An electric stacker needs a gas-tight wall between its battery bay and its drive compartment. x runs from the centre line, z from the floor, in mm.
- Right door against x = 418, with M6 screws at z = 130, 520 and 870; left door against x = -418
- Ground clearance 30; deck on z = 930, with M6 screws at x = -330, 0 and 330
- Drive side: controller plate, M8 at x = -348 and 212, z = 485 and 845
- Drive side: 25 kg pump unit, M10 at x = 284 and 366, z = 480, screwed from the battery side, where the battery stands 5 mm away
- Battery side: connector, M6 at x = -194 and -165, z = 805
- M18 hose union at (320, 790); grommets for 20 mm holes at (-115, 892) and (-160, 892), for 12 mm at (-275, 870)
- Joins the steel chassis and shares the drive wheel's 10 kN with it; two caster pivots pull with about 1 kN each
- 150 a year

The wall is part of a steel chassis and carries units on both faces, so I cut it from S355 plate by laser and weld it in. It is 836 mm wide and 900 high, from the ground clearance up to the deck.

Door and deck screw straight into its edges, and that sets the thickness. In 12 mm plate an M6 thread leaves 3 mm of steel on either side, so no brackets are needed. The threads are 14 mm deep toward the door and 15 toward the deck.

The pump unit's screws come from the battery side, where only 5 mm is free. I countersink them flush: the 22.6 mm countersinks go 5.8 mm deep and leave 6.2 mm of plate under the heads.

Every hole is sized for what fills it, a union, a grommet or a screw. The gaps left round the cables in the grommets must still be sealed against gas. The cut edges are broken by 0.3 mm before painting.

The part in build123d (millimetres):

```python
"""Front wall. Shuts the battery's gas off from motors and contactors: a union, a grommet or a screw fills each of its holes.

Drawn flat: its y is the truck's z, the height from the floor, and its own z runs from the battery side (0) to the drive side (12).
"""

import math
from build123d import *

X, Y, Z = Vector(1, 0, 0), Vector(0, 1, 0), Vector(0, 0, 1)
SIDES = (-1, 1)
EDGE_BREAK = 0.3  # cut edges that a hand meets are dressed with a flap disc before painting
CLEARANCE, FRAME_HALF, FRAME_TOP = 30, 418, 930
WALL_T, BAY_FRONT, BAY_REAR = 12, 223, 445  # the battery bay between two walls
DECK_SCREWS = [(x, y) for x in (-330, 0, 330) for y in (BAY_FRONT - WALL_T / 2, BAY_REAR + WALL_T / 2)]
HOSE_WAY, LEAD_WAY, POWER_WAYS = (320, 790), (-275, 870), [(-115, 892), (-160, 892)]  # x and z of the holes through the walls
DOOR_SCREWS = (130, 520, 870)
PLATE_X, PLATE_Z, PLATE_SIZE = -68, 665, (590, 390, 8)
PUMP_X, PUMP_Z, PUMP_SCREWS = 325, 480, (-41, 41)
PLUG_AT = (-228, 805)


def polar(r, angle, centre=(0, 0)):
    return centre[0] + r * math.cos(math.radians(angle)), centre[1] + r * math.sin(math.radians(angle))


def corners_of(length, width, centre=(0, 0)):
    return [(centre[0] + a * length / 2, centre[1] + b * width / 2) for a in SIDES for b in SIDES]


def outline(*points):
    """A face within corners (x, y) or (x, y, radius)."""
    spots, bits = [Vector(p[0], p[1]) for p in points], []
    for k, p in enumerate(points):
        here = spots[k]
        if len(p) < 3 or not p[2]:
            bits.append([here])
            continue
        back, on = (spots[k - 1] - here).normalized(), (spots[(k + 1) % len(spots)] - here).normalized()
        half = math.acos(back.dot(on)) / 2
        reach = p[2] / math.tan(half)
        bits.append([here + back * reach, here + (back + on).normalized() * (p[2] / math.sin(half) - p[2]), here + on * reach])
    edges = []
    for bit, following in zip(bits, bits[1:] + bits[:1]):
        if len(bit) == 3:
            edges.append(Edge.make_three_point_arc(*bit))
        if (following[0] - bit[-1]).length > 1e-6:
            edges.append(Edge.make_line(bit[-1], following[0]))
    face = Face(Wire(edges))
    return face if face.normal_at().Z > 0 else -face


def rectangle(x0, x1, y0, y1, r=0):
    return outline((x0, y0, r), (x1, y0, r), (x1, y1, r), (x0, y1, r))


def two_circles(d0, d1, apart):
    """The belt round two circles, at the origin and along x."""
    lean = math.degrees(math.acos((d0 - d1) / 2 / apart))
    a, b = [polar(d0 / 2, t) for t in (lean, 180, -lean)], [polar(d1 / 2, t, (apart, 0)) for t in (-lean, 0, lean)]
    return Face(Wire([Edge.make_three_point_arc(*a), Edge.make_line(a[2], b[0]), Edge.make_three_point_arc(*b), Edge.make_line(b[2], a[0])]))


def face_at(x=0, y=0, z=0, out=Z, along=X):
    """A face of the piece in hand, to drill or build on."""
    return Plane((x, y, z), x_dir=along, z_dir=out)


def block(x0, x1, y0, y1, z0, z1, r=0, mode=Mode.ADD):
    extrude(Pos(0, 0, z0) * rectangle(x0, x1, y0, y1, r), z1 - z0, dir=Z, mode=mode)


def boss(d, z0, z1, points=((0, 0),), on=Plane.XY, mode=Mode.ADD):
    with Locations(*[on.location * Pos(x, y, (z0 + z1) / 2) for x, y in points]):
        Cylinder(d / 2, abs(z1 - z0), mode=mode)


def drill(d, points=((0, 0),), on=Plane.XY, depth=None):
    """Holes into a face; through the whole piece if they have no depth."""
    boss(d, *((-depth, 0) if depth else (-2000, 2000)), points, on, Mode.SUBTRACT)


PITCH = {3: 0.5, 4: 0.7, 5: 0.8, 6: 1, 8: 1.25, 10: 1.5, 12: 1.75, 16: 2}


def tap(d, points, on, depth):
    """Blind threads, drilled three pitches deeper."""
    drill(d, points, on, depth)
    drill(d - PITCH[d], points, on, depth + 3 * PITCH[d])


def countersink(d, points, on):
    """Through holes for ISO 10642 screws of thread d."""
    with Locations(*[on.location * Pos(x, y) for x, y in points]):
        CounterSinkHole(0.55 * d, 1.13 * d, counter_sink_angle=90)


def slot(x0, y0, x1, y1, width):
    """A face with round ends about two points."""
    return Pos(x0, y0) * Rot(0, 0, math.degrees(math.atan2(y1 - y0, x1 - x0))) * two_circles(width, width, math.hypot(x1 - x0, y1 - y0))


def cut_through(face):
    extrude(face, 2000, both=True, mode=Mode.SUBTRACT)


def break_edges(plate, t):
    """Chamfers the cut edges on both faces of a plate of thickness t, flat or bent."""
    through = lambda edge: edge.geom_type == GeomType.LINE and abs(edge.length - t) < 1e-3
    chamfer([edge for edge in plate.edges() if not through(edge)], EDGE_BREAK)


PLATE_SCREWS = corners_of(PLATE_SIZE[0] - 30, PLATE_SIZE[1] - 30, (PLATE_X, PLATE_Z))
PLUG_SCREWS = [(PLUG_AT[0] + x, PLUG_AT[1]) for x in (34, 63)]


def wall(plate, low, dressed, slots=()):
    """What both walls of the battery bay share: the outline, the way of a sensor's cable, and threads in the edges for the right door and the deck."""
    block(-FRAME_HALF, FRAME_HALF, low, FRAME_TOP, 0, WALL_T)
    for sizes in slots:
        cut_through(slot(*sizes))
    if dressed:
        break_edges(plate, WALL_T)
    drill(12, [LEAD_WAY])
    tap(6, [(z, 0) for z in DOOR_SCREWS], face_at(FRAME_HALF, 0, WALL_T / 2, X, Y), 14)
    tap(6, [(x, 0) for x, _ in DECK_SCREWS[::2]], face_at(0, FRAME_TOP, WALL_T / 2, Y), 15)


dressed = True

with BuildPart() as plate:
    wall(plate, CLEARANCE, dressed)
    drill(8, PLATE_SCREWS)
    drill(6, PLUG_SCREWS)
    drill(20, POWER_WAYS)
    drill(18.5, [HOSE_WAY])
    countersink(10, [(PUMP_X + x, -PUMP_Z) for x in PUMP_SCREWS], face_at(out=-Z))

result = plate.part
```
